The motor of a propellant throttle hangs upside down beside a rocket engine. Its housing needs a bottom cover that lets air and condensed water out but keeps dust from entering.

Datum is the housing's lower face: 62 mm outside, 50.05 mm inside, four M3 threads on a 28 mm radius. A round encoder, 30 mm across, is bonded to the cover's inner face on the axis, with that face 3 mm inside the housing. A bought breather plug with an M5 stud, 5 mm long, and an 8 mm hexagon does the filtering.

The cover takes no drive force, only vibration and knocks. One throttle handles liquid oxygen, so frost and melt water are normal. There is free space below. Two are needed a year.

Water collects on the inner face, because that is the lowest place in the housing. The drain therefore starts there, at a radius of 19 mm: its 4.2 mm hole passes just outside the encoder's 15 mm radius.

Below, the hole is tapped M5 for 8 mm to take the breather. It opens on a round boss, 48 mm across, that reaches 16 mm below the datum. The M3 screw heads end at 11 mm, so drops leave from the plug and don't run along the heads. The boss also stays inside the screw circle, and a key can reach every screw.

With no drive force to carry, strength isn't a question. The 8 mm flange and the 3 mm spigot of 49.96 mm simply close and centre the cap. It is turned from 6061 bar, which doesn't rust in melt water; the holes are drilled in a jig.

CAD program (CadQuery, mm):

```python
"""Throttle cap."""

import cadquery as cq

PITCH = {3: 0.5, 4: 0.7, 5: 0.8, 6: 1, 8: 1.25, 10: 1.5, 16: 2}
CLEAR = {3: 3.4, 4: 4.5, 5: 5.5, 6: 6.6, 8: 9, 10: 10.2}
EDGE = 0.5  # lead-in chamfer
DRIVE_R = 31
STATOR_R = 25
REAR_BOLT_R = 28
CAP_T = 8
CAP_SPIGOT = 3
THROTTLE_CAP_R, THROTTLE_CAP_H, DRAIN_R = 24, 16, 19  # a throttle's housing breathes and drains at its lowest place


def core_of(d, pitch=None):
    return round(d - (pitch or PITCH[d]) + 0.01, 1)


cap = (
    cq.Workplane("XZ")
    .polyline([
        (0, CAP_SPIGOT),
        (0, -THROTTLE_CAP_H),
        (THROTTLE_CAP_R - EDGE, -THROTTLE_CAP_H),
        (THROTTLE_CAP_R, -THROTTLE_CAP_H + EDGE),
        (THROTTLE_CAP_R, -CAP_T),
        (DRIVE_R - 1, -CAP_T),
        (DRIVE_R, -CAP_T + 1),
        (DRIVE_R, 0),
        (STATOR_R - 0.02, 0),
        (STATOR_R - 0.02, CAP_SPIGOT - EDGE),
        (STATOR_R - 0.02 - EDGE, CAP_SPIGOT),
    ])
    .close()
    .revolve(360, (0, 0), (0, 1))
)
cap = (
    cap.faces(">Z").workplane(origin=(0, 0, 0))
    .polarArray(REAR_BOLT_R, 45, 360, 4)
    .hole(CLEAR[3])
)
cap = (
    cap.faces("<Z").workplane(origin=(0, -DRAIN_R, 0))
    .cboreHole(core_of(5), 5, 8)
)

result = cap
```
